Small antennas stand above two arms of a drone, one more hangs below, and they need a mount that grips the 30 mm carbon arm tube without drilling it. Each antenna weighs about 20 g, is up to 213 mm long, has a foot of up to 26 mm and an M6 stud 6 mm long; its lead leaves through the end of the stud and must turn along the arm at a radius of about 7 mm. The mount is centred 268 mm from the drone's middle, and a sliding sleeve on the same tube comes as far as 254 mm. It works outdoors in wind and vibration, and 1,200 pieces a year are needed for mounts made of two pieces each.

Making both halves of the mount the same piece allows an antenna on either side of the arm, or on both, from one profile. It is extruded in 6063-T6 and cut into 26 mm lengths, which leaves 1 mm to the sleeve.

Each half wraps the tube with a 2.5 mm wall. Its 3 mm ears stop 0.5 mm short of the middle, so two M3 screws, 22 mm to either side, pull the halves onto the tube before the ears meet.

A 22 mm wide tower carries the antenna 36 mm from the arm's axis. Its roof is 6 mm thick and tapped M6 through, the full length of the stud. Below the roof the tower is hollow, 17 mm wide and 12.5 mm high, and open at both ends. The lead comes out of the stud there and has room to turn along the arm. The hollow comes with the extrusion, so only the screw holes and the thread are machined.

CAD program (CadQuery, mm):

```python
"""Antenna saddle."""

import cadquery as cq

M3_CLEAR = 3.4
M6 = 6
ARM_D = 30
SADDLE_L = 26
SADDLE_W = 52
SADDLE_H = 36
SADDLE_TOP = 22
SADDLE_WALL = 2.5
SADDLE_EAR, SADDLE_GAP, SADDLE_ROOF, SADDLE_SCREW_Y = 3, 0.5, 6, 22

ring, ear = ARM_D / 2 + SADDLE_WALL, SADDLE_GAP + SADDLE_EAR
pocket_h = SADDLE_H - SADDLE_ROOF - ring

# outer body: ring, ears and top block
saddle = (
    cq.Workplane("YZ")
    .circle(ring)
    .extrude(SADDLE_L / 2, both=True)
    .union(cq.Workplane("XY").box(SADDLE_L, SADDLE_W, 2 * ear))
    .union(cq.Workplane("XY").box(SADDLE_L, SADDLE_TOP, SADDLE_H, centered=(True, True, False)))
)
saddle = saddle.edges("|X").filter(lambda e: e.Center().z > 1).fillet(1.5)

# flat underside, arm bore and pocket
below = (
    cq.Workplane("XY", origin=(0, 0, SADDLE_GAP))
    .rect(2 * SADDLE_L, 2 * SADDLE_W)
    .extrude(-SADDLE_W)
)
arm = cq.Workplane("YZ").circle(ARM_D / 2).extrude(SADDLE_L, both=True)
pocket = (
    cq.Workplane("XY", origin=(0, 0, ring))
    .box(2 * SADDLE_L, SADDLE_TOP - 2 * SADDLE_WALL, pocket_h, centered=(True, True, False))
    .edges("|X")
    .fillet(2)
)
saddle = saddle.cut(below).cut(arm).cut(pocket)

# screw holes
ear_holes = (
    cq.Workplane("XY")
    .pushPoints([(0, -SADDLE_SCREW_Y), (0, SADDLE_SCREW_Y)])
    .circle(M3_CLEAR / 2)
    .extrude(SADDLE_H)
)
roof_hole = cq.Workplane("XY", origin=(0, 0, SADDLE_H)).circle(M6 / 2).extrude(-SADDLE_ROOF)

result = saddle.cut(ear_holes).cut(roof_hole)
```
